Behind an indexing table's spindle sits a 3 mm pack of brake discs and spacers. This part clamps it to the spindle's end. Distances run rearward from that end.
- Pack: from 0 to 3 mm, with holes for twelve M5 screws on a 60 mm circle. The discs must be free to bend from 82 mm diameter outward.
- Through the pack it also pushes a sleeve forward with 3 kN, which preloads the spindle bearings. The sleeve's end is 70 mm inside and 77 mm outside.
- Brake torque: 150 N m, to be carried by friction in the pack. Assume 0.10.
- A drawbar cylinder is screwed into the spindle through the part. It has a 44 mm pilot, and its 49 mm shoulder seats on the part's rear face.
- An air piston that does not turn comes as near as 9.5 mm. The part turns in front of it.
- Yearly need: 400.

Between the pack and the piston there are only 9.5 − 3 = 6.5 mm, and nothing that turns may touch the piston. The holder is therefore a flat ring, 5 mm thick, with its screws countersunk flush. That leaves 1.5 mm, where the 5 mm head of an ordinary M5 cap screw would strike.

To carry 150 N m by friction the pack must be pressed on the spindle's end with about 150 / (0.10 × 0.03) = 50 kN. The sleeve takes another 3 kN, so the screws must give 53 kN, or 4.4 kN each. That is why there are twelve. On the 60 mm circle they stand 15.5 mm apart, which leaves 4.3 mm between their 11.2 mm countersinks.

The outside is 78 mm. It covers the sleeve's end, and grips the discs as far out as possible while staying 2 mm inside the zone that bends. The 44.5 mm bore clears the cylinder's pilot, and the flat rim round it is the seat for the cylinder's shoulder.

It is turned from C45 and then drilled.

The model, in CadQuery:

```python
"""Disc holder. z = 0 is its rear face, 8 mm behind the spindle's end, and z runs forward."""

import cadquery as cq

CLEAR = {4: 4.5, 5: 5.5, 6: 6.6, 8: 9, 10: 11}  # ISO 273 clearance holes
COUNTERSINK = 2.24  # ISO 10642 head, in diameters
EDGE = 0.5

REGISTER_D = 44
HOLDER_D, HOLDER_T = 78, 5
SCREW_SIZE, SCREW_CIRCLE_D, SCREW_COUNT = 5, 60, 12

holder = (
    cq.Workplane("XY")
    .circle(HOLDER_D / 2)
    .circle((REGISTER_D + 0.5) / 2)
    .extrude(HOLDER_T)
    .edges("%CIRCLE")
    .chamfer(EDGE)
    .faces("<Z")
    .workplane(origin=(0, 0, 0))
    .polarArray(SCREW_CIRCLE_D / 2, 0, 360, SCREW_COUNT)
    .cskHole(CLEAR[SCREW_SIZE], COUNTERSINK * SCREW_SIZE, 90)
)

result = holder
```
